Inside a strain wave gear, eight M10 screws hold the flexible cup's boss to the output bearing. I need something under their heads that spreads the clamping over the boss.

The boss face is the datum. It is 74 outside and 36 inside, and the cup's floor flexes just beyond the 74, so that must stay free. The screws stand on a 56 circle, 45° apart, the first at 22.5°; their heads are 16 across and 10 high. A cable tube of 30 passes through the middle and turns with the boss. The motor shaft, 45 across and spinning, begins 16.8 above the datum. The joint passes 1,147 N m at peak, by friction under the boss, where a diamond-coated foil grips at 0.6. Everything runs in grease. Quantity: 1,000 a year.

A flat ring does this, laser cut from 2 mm stainless 304 sheet, which needs no coating afterwards.

At peak each screw's share is 1,147 / (8 x 0.028) = 5.1 kN of friction. On the foil that takes 5.1 / 0.6 = 8.5 kN of clamping, which has to reach the whole boss and not just eight spots. The ring therefore ends at 74, level with the boss, and leaves the flexing floor free. The heads reach out to 72, so they sit fully on it.

Its bore is 32, which leaves 1 mm all round the cable tube. The eight holes are 11 mm, with 3.5 mm of metal outside them. With 2 mm of ring and 10 mm of head, 4.8 mm remains to the spinning shaft.

CAD program (FreeCAD, mm):

```python
"""Large clamp ring."""

import FreeCAD as App
import Part
from FreeCAD import Vector

CLAMP_RING = 2

boss_d = 74
tube = 30

# cup_bolts
count = 8
circle = 56
start = 22.5
clear_d = 11

outer = Part.makeCylinder(boss_d / 2, CLAMP_RING)
inner = Part.makeCylinder((tube + 2) / 2, CLAMP_RING + 2, Vector(0, 0, -1))

holes = []
for k in range(count):
    hole = Part.makeCylinder(clear_d / 2, CLAMP_RING + 2, Vector(circle / 2, 0, -1))
    holes.append(hole.rotated(Vector(0, 0, 0), Vector(0, 0, 1), start + k * 360 / count))

result = outer.cut([inner] + holes)
Part.show(result)
```
